Two soft-cased lithium packs stand side by side on a truck's bare aluminium chassis, and something must keep their cases off the metal. Together they cover 50 x 139 mm, weigh 0.78 kg, and are slid in and out from the rear at every change. The box round them leaves a floor 57 mm wide and 152.5 mm long, from its front wall to its open rear face. It is 48.5 mm high inside, and the packs take 44 mm of that. Behind the box's rear face the chassis runs on for 12 mm, and a door closes there, 0.5 mm above the chassis. In a landing on all four wheels they press down with about 57 N. Grit and damp come in with the packs. The yearly need is 10,000.

What's needed is a smooth, tough skin that takes little height. I use 1 mm polycarbonate sheet. It resists grit and damp, insulates, and leaves 3.5 mm above the packs.

The piece is a plain rectangle, 163 x 50 mm. The width matches the two packs. The length reaches from 0.5 mm behind the front wall to 1 mm short of the chassis's rear edge, so the packs are set down on plastic and slide on it all the way in. A liner that ended 1 mm short of the box's rear face would stay clear of the door, but at every change the soft cases would cross 13 mm of bare chassis, then meet the liner's edge. The door has to close over the 1 mm liner, so I've asked its designer to raise its lower edge from 0.5 to 2 mm above the chassis. That leaves 1 mm for the tape and for play.

It has no holes or bends, so a steel-rule die cuts it in one stroke. Elastic adhesive tape holds it to the chassis. Screws would put heads under the soft cases.

CAD program (CadQuery, mm):

```python
"""Pack liner. x runs rearward from the truck's front axle, y to the right from its centre line, and z up from the liner's underside.
The box's front wall is 2.5 mm thick and starts at BAY_X; the chassis's rear edge, behind the box and its door, is at CHASSIS_END."""

import cadquery as cq

PACK = (139, 25, 44)
BAY_X = 167
BAY_Y = -70.5
CHASSIS_END = 334
LINER_T, LINER_OUTLINE = 1, [(x, BAY_Y + s * PACK[1]) for x, s in ((BAY_X + 3, -1), (CHASSIS_END - 1, -1), (CHASSIS_END - 1, 1), (BAY_X + 3, 1))]

liner = cq.Workplane("XY").polyline(LINER_OUTLINE).close().extrude(LINER_T)

result = liner
```
